A robot's wrist swings on a reducer at one side and on this part at the other. A small drive shaft has to pass through the middle of it.

All distances run along the swing axis from the wrist's centre.
- Gear case: face at 36 mm, bore Ø36 going 22 mm deep, four M5 threads on a 47 mm circle
- Swinging cheek: ball bearing 60 × 78 × 10 mm between 39 and 49 mm, its outer ring in the cheek
- Drive shaft: Ø10, in two sealed bearings 10 × 22 × 6 mm; its gear and shim end at 26 mm, its pulley begins at 51 mm
- Radial load from the cheek: about 1.9 kN standing, twice that in a hard stop
- The gear room behind holds fluid grease
- Both bearing fits must run true to each other
- 1,500 a year

Gear and pulley leave 25 mm of length, and two sets of bearings have to share it. I nest them: the shaft's bearings inside, the cheek's bearing outside, in one turned steel cartridge.

A spigot of Ø35.96 enters the gear case for 10 mm and carries the load: 3,800 N / (36 × 10) = 11 MPa. Next comes the Ø60 seat, 0.012 mm over size for a press fit, and a Ø65 lip that the large bearing is pressed against.

Inside, a Ø22 seat at each end takes a small bearing. The Ø18 land between them gives both a shoulder and spreads them as far as the length allows, 19 mm between centres. Their seals, and liquid sealant between cartridge and gear case, keep the grease in.

The four screws are sunk 6.5 mm, so their heads stay clear of the pulley. C45 is stiff and grinds well, which the press fits need; its strength is hardly used.

CAD program (CadQuery, mm):

```python
"""Trunnion."""

import cadquery as cq

CLEAR = {3: 3.4, 4: 4.5, 5: 5.5, 6: 6.6, 8: 9, 10: 11, 12: 13.5, 14: 15.5}

TIGHT = 0.012  # on the diameter of a pressed shaft (k5), off that of a pressed seat (N7)
CASE_Y = (-36, 38)
NEAR_CHEEK = (-49, -37)

CARTRIDGE, SEAT_R, TRUNNION_D = (26, 51), (22 - TIGHT) / 2, 60 + TIGHT
CARTRIDGE_BORE = [(11.3, 51), (SEAT_R, 50.7), (SEAT_R, 45), (9, 45), (9, 32), (SEAT_R, 32), (SEAT_R, 26.3), (11.3, 26)]
TRUNNION = [(17.5, 26), (17.98, 26.5), (17.98, -CASE_Y[0]), (29.5, -CASE_Y[0]), (TRUNNION_D / 2, 0.5 - CASE_Y[0]), (TRUNNION_D / 2, -NEAR_CHEEK[0]), (32.5, -NEAR_CHEEK[0]), (32.5, 51)]

result = (
    cq.Workplane("XZ")
    .polyline(TRUNNION + CARTRIDGE_BORE)
    .close()
    .revolve(360, (0, 0), (0, 1))
    .faces(">Z")
    .workplane(origin=(0, 0, CARTRIDGE[1]))
    .polarArray(23.5, 45, 360, 4)
    .cboreHole(CLEAR[5], 9.5, 6.5)
)
```
